- The surface that takes a fresh label by suction, carries it, and presses it on to a board.
- Neighbour above: a flat aluminium pad, 44 × 64 mm with 5 mm corner radii. Its underside has suction grooves 5 mm wide: two run lengthwise, 8 mm either side of the middle and 45 mm long, and a third joins them.
- Label: 60 × 40 mm paper, under 1 g. It slides on edgeways, printed side against this part, while most of the suction area is still open.
- Pressing force: up to 100 N.
- Dust, and traces of label glue.
- Production: 60 a year.

The label has to slide and be held at the same time, so the surface must be slippery and the suction gentle until the label is home.

A 1 mm sheet of 5052 aluminium is laser cut to the pad's outline, 44 × 64 mm, which leaves 2 mm round the label. It gets a PTFE coat of 20 µm; the back is masked so that it can be glued over the grooves.

Ten holes of 1 mm sit in two rows of five, 16 mm apart, over the two long grooves. Together they open only 7.9 mm². That throttles the flow, so some vacuum remains while holes are uncovered. Once covered, at about 75 kPa, they hold 7.9 × 0.075 = 0.6 N, far more than a label weighs.

Pressing is harmless: 100 N over 2,800 mm² is 0.04 MPa.

CAD program (CadQuery, mm):

```python
"""Pad face. PTFE coated, so the label slides on. Its ten holes keep 4 kPa while open, and hold 0.6 N once shut."""

import cadquery as cq

PAD_W = 44
PAD_L = 64
FACE_T = 1
PAD_GROOVE_X = 8
PAD_GROOVE_L = 40
PAD_HOLE_D = 1

face = (
    cq.Workplane("XY")
    .rect(PAD_W, PAD_L)
    .extrude(FACE_T)
    .edges("|Z")
    .fillet(5)
    .cut(
        cq.Workplane("XY")
        .rarray(2 * PAD_GROOVE_X, PAD_GROOVE_L / 4, 2, 5)
        .circle(PAD_HOLE_D / 2)
        .extrude(FACE_T)
    )
)

result = face
```
